Each gripper has two identical jaws, turned half round to each other, so 3,000 are needed a year. A central rod drives both. Datum: the jaw's pivot axis, at mid-thickness of the housing.

- The jaw turns on a fixed 3 mm hardened pin in a slot 9 mm wide. The slot floor is 7 mm below the pivot.
- A hardened roller, 5 mm in diameter and 2.5 mm wide, drives it. The roller's centre is 12 mm inward and 3.1 mm behind mid-thickness, and moves 2.35 mm up and down from pivot height.
- The finger must stand 17 degrees outward with the roller up and 5 degrees inward with it down.
- The rod's tongue reaches 1.7 mm behind mid-thickness. The other jaw's drive passes in front of it.
- Customers' fingers bolt on with two M3 screws, 8 mm apart, within 30 mm of the pivot.
- The roller pushes with up to 141 N, in grease.

An L-shaped lever links roller and finger directly. It is milled from flat steel bar, and its hub and fork are hardened for the pin and roller.

The required angles are not equal about the upright, so the fork arm is tilted 6 degrees from square. It then lies level at mid stroke, and the roller shifts only about 0.23 mm along it.

The jaw is 8.94 mm thick for 0.06 mm of side play. From 7.5 mm inward, everything in front of the fork is cut away, which leaves 0.2 mm to the rod's tongue and room for the other jaw.

The arm is 8 mm high and clears the slot floor by just under 0.5 mm when fully closed. The slot for the roller is 5.04 mm wide, with a drilled root of 5.25 mm as run-out for the grinding wheel. At its weakest section, 1.5 mm high and 2.57 mm wide, the fork bends at about 325 MPa.

The finger is 6 mm thick and 25 mm long, with M3 holes at 14 and 22 mm.

The part in FreeCAD (millimetres):

```python
"""Jaw 16."""

import math

import FreeCAD as App
import Part
from FreeCAD import Vector

THREAD_MOUTH = 0.2  # countersink at each tapped hole
LEAD_IN = 0.3  # chamfer at bores, spigots and outside edges
PIN_RUN = 0.04
JAW_PLAY = 0.06
JAW_BEVEL, JAW_TIP_R = 0.2, 0.3
FORK_GAP, FORK_SPARE = 0.2, 1.2  # fork to tongue; centre pin to the fork's root hole
FORK_RUN_OUT = 0.25  # the drilled root is this much over the roller, for the grinding wheel


class Size:
    """The sizes of one gripper. Pairs read (16 mm bore, 25 mm bore); heights are from the base, jaws open."""

    def __init__(s, bore):
        def pair(small, large):
            return small if bore == 16 else large

        # Body
        s.slot_w = pair(9, 14)
        s.pivot_x, s.pivot_d = pair((12, 3), (18.5, 4))
        # Jaw
        s.jaw_t, s.jaw_len = pair((6, 25), (9, 38))
        s.finger, s.finger_end, s.finger_pitch = pair((3, 3, 8), (5, 5, 12))  # M3 or M5 for the user's fingers
        s.fork_tilt = pair(6, 5)  # the fork lies level at mid stroke
        s.arm_h, s.fork_len, s.relief_at = pair((8, 14.2, 7.5), (9.5, 22.3, 11.5))  # lengths from the pivot
        s.root_r, s.heel_r, s.prong_r = pair((2.5, 1.5, 0.8), (3.5, 2, 1))
        # Rod and piston
        s.tongue_t = pair(3.4, 5)
        s.roller_d = pair(5, 6)

        # Worked out
        s.jaw_w = s.slot_w - JAW_PLAY
        s.fork_y = s.tongue_t / 2 + FORK_GAP
        s.fork_w = s.roller_d + PIN_RUN
        s.fork_root = s.roller_d + FORK_RUN_OUT
        s.finger_z = [s.jaw_len - s.finger_end - k * s.finger_pitch for k in (0, 1)]


SMALL = Size(16)


def through_hole(d, mouth, length):
    """The room of a hole with a countersink at each end, centred on the origin."""
    r, sink, end = d / 2, (mouth - d) / 2, length / 2
    hole = Part.makeCylinder(r, length - 2 * sink, Vector(0, 0, sink - end))
    return hole.multiFuse([
        Part.makeCone(r + sink, r, sink, Vector(0, 0, -end)),
        Part.makeCone(r, r + sink, sink, Vector(0, 0, end - sink)),
    ])


def on_arm(s, along, across=0):
    """The point (x, z) that lies so far out along the arm and so far above its centre line."""
    tilt = math.radians(s.fork_tilt)
    return -along * math.cos(tilt) - across * math.sin(tilt), -along * math.sin(tilt) + across * math.cos(tilt)


def jaw_corners(s):
    """The lever's outline as (x, z, radius), counter-clockwise from the outer tip."""
    half, arm, tilt = s.jaw_t / 2, s.arm_h / 2, math.radians(s.fork_tilt)
    mitre = arm / math.cos(tilt) - half * math.tan(tilt)
    return [(half, s.jaw_len, JAW_TIP_R), (-half, s.jaw_len, JAW_TIP_R), (-half, mitre, s.root_r),
            (*on_arm(s, s.fork_len, arm), s.prong_r), (*on_arm(s, s.fork_len, -arm), s.prong_r), (half, -mitre, s.heel_r)]


def at_y(points, y):
    """The points (x, z) as vectors at the given y."""
    return [Vector(x, y, z) for x, z in points]


s = SMALL

corners = jaw_corners(s)
pivot_hole = through_hole(s.pivot_d + PIN_RUN, s.pivot_d + 2 * LEAD_IN, s.jaw_w)
finger_hole = through_hole(s.finger, s.finger + 2 * THREAD_MOUTH, s.jaw_t)

outline = at_y([(x, z) for x, z, _ in corners], -s.jaw_w / 2)
lever = Part.Face(Part.makePolygon(outline + outline[:1])).extrude(Vector(0, s.jaw_w, 0))
for x, z, radius in corners:
    corner = [e for e in lever.Edges if e.CenterOfMass.distanceToPoint(Vector(x, 0, z)) < 1e-3]
    lever = lever.makeFillet(radius, corner)
rims = [e for e in lever.Edges if abs(abs(e.CenterOfMass.y) - s.jaw_w / 2) < 1e-3]
lever = lever.makeChamfer(JAW_BEVEL, rims)

# Relief: the rod's tongue and the other jaw's fork pass in front of this fork
relief_end = s.relief_at + s.fork_len
relief = at_y([
    on_arm(s, s.relief_at, s.arm_h),
    on_arm(s, relief_end, s.arm_h),
    on_arm(s, relief_end, -s.arm_h),
    on_arm(s, s.relief_at, -s.arm_h),
], s.fork_y)
lever = lever.cut(Part.Face(Part.makePolygon(relief + relief[:1])).extrude(Vector(0, -s.jaw_w, 0)))

# Fork for the centre roller, with a lead-in
half_w, root_r = s.fork_w / 2, s.fork_root / 2
root_at = s.pivot_x - FORK_SPARE
slot_at = root_at + math.sqrt(root_r**2 - half_w**2)
slot = at_y([
    on_arm(s, slot_at, half_w),
    on_arm(s, s.fork_len - LEAD_IN, half_w),
    on_arm(s, s.fork_len + LEAD_IN, half_w + 2 * LEAD_IN),
    on_arm(s, s.fork_len + LEAD_IN, -half_w - 2 * LEAD_IN),
    on_arm(s, s.fork_len - LEAD_IN, -half_w),
    on_arm(s, slot_at, -half_w),
], -s.jaw_w)
root = at_y([on_arm(s, root_at - root_r)], -s.jaw_w)[0]
fork = Part.Wire(Part.makePolygon(slot).Edges + [Part.Arc(slot[-1], root, slot[0]).toShape()])
lever = lever.cut(Part.Face(fork).extrude(Vector(0, 2 * s.jaw_w, 0)))

lever = lever.cut(pivot_hole.rotated(Vector(0, 0, 0), Vector(1, 0, 0), 90))
for z in s.finger_z:
    lever = lever.cut(finger_hole.rotated(Vector(0, 0, 0), Vector(0, 1, 0), 90).translated(Vector(0, 0, z)))

result = lever.removeSplitter()
Part.show(result)
```
